One pin of a mains plug, 4 or 4.8 mm thick, meets a live bar through this contact. Heights are from the insulating seat under it. The pin comes straight down to 3.2 mm; the outlet's floor is at 22.2 mm, and some pins are sleeved for the first 10 mm below that floor. Nothing may stand higher than 14 mm, or more than 6 mm from the pin's axis across the bar. The bar, 5 mm wide and 0.91 mm thick, crosses under the pin's tip and lies on the contact; a 1.6 mm rivet joins them 6.7 mm along the bar from the pin's axis. The contact is rated 16 A, though the supply gives 10 A, must hold a 3.8 mm gauge pin with 2 N, and lets a two-pin plug go below 54 N. At 320,000 a year, it must be quick to make.

Spring and conductor in one piece calls for phosphor bronze in spring temper, 0.46 mm thick, stamped in a progressive die and tinned.

Two jaws, 9 mm wide, rise from a common foot and close to a 2.8 mm throat, then flare to lead the pin in. The throat is 9.2 mm up, which is 13 mm below the outlet's floor and past the sleeve. A 4.8 mm pin opens each jaw by 1 mm. That gives an estimated 13.5 N a jaw at 385 MPa; the 3.8 mm gauge should be held with about 4 N. Both are to be tested, as is the temperature rise at 16 A.

The foot is flat between the jaws, so the bar runs straight through under the pin. A pad extends along the bar to the rivet, whose 1.7 mm hole stays clear of the pin and the springs. Bends have an inside radius of 0.92 mm, two thicknesses, against cracking. Overall width is 10 mm.

The part in FreeCAD (millimetres):

```python
"""Socket contact. Two jaws for one pin. The bus bar runs through between them, and is riveted to the pad."""

import FreeCAD as App
import Part
from FreeCAD import Vector
from math import cos, radians, sin

SKEW = 45
PIN_PITCH = 19
PIN_AT = PIN_PITCH / 2 * cos(radians(SKEW))
JAW_T, JAW_W, JAW_BEND = 0.46, 9, 0.92
JAW_RUNS = [(3.6, 113), (7.5, -58), (2.2, 0)]  # the throat is 2.8 wide and 13 below the well's floor
BAR_W = 5
RIVET_HOLE = 1.7


def polar(length, angle):
    """Vector in the XZ plane, its angle counted from +X towards +Z."""
    return Vector(length * cos(radians(angle)), 0, length * sin(radians(angle)))


def bent_strip(runs, thickness, radius, y):
    """Side view, at y, of one half of a strip that is bent alike to both sides, at one inside radius."""
    lengths = [length for length, _ in runs]
    turns = [turn for _, turn in runs[:-1]]
    out = list(zip(lengths, turns + [0]))
    back = list(zip(lengths[::-1], [-turn for turn in turns[::-1]] + [0]))

    edges, start, heading = [], Vector(0, y, 0), 0
    for face in (out, back):
        for length, turn in face:
            end = start + polar(length, heading)
            edges.append(Part.makeLine(start, end))
            start = end
            if turn:
                # a left turn has this face on the outside of the bend
                face_radius = radius + thickness if turn > 0 else radius
                middle = start + polar(2 * face_radius * sin(radians(abs(turn) / 4)), heading + turn / 4)
                end = start + polar(2 * face_radius * sin(radians(abs(turn) / 2)), heading + turn / 2)
                edges.append(Part.Arc(start, middle, end).toShape())
                start = end
                heading += turn
        end = start + polar(thickness, heading + 90)
        edges.append(Part.makeLine(start, end))
        start = end
        heading += 180
    return Part.Face(Part.Wire(edges))


jaw = bent_strip(JAW_RUNS, JAW_T, JAW_BEND, -JAW_W / 2).extrude(Vector(0, JAW_W, 0))
jaws = jaw.fuse(jaw.mirror(Vector(0, 0, 0), Vector(1, 0, 0)))

bar = Part.makeBox(BAR_W, PIN_AT + BAR_W / 2, JAW_T, Vector(-BAR_W / 2, 0, 0))
bar = bar.cut(Part.makeCylinder(RIVET_HOLE / 2, JAW_T, Vector(0, PIN_AT, 0)))
contact = jaws.fuse(bar).removeSplitter()

result = contact
Part.show(result)
```
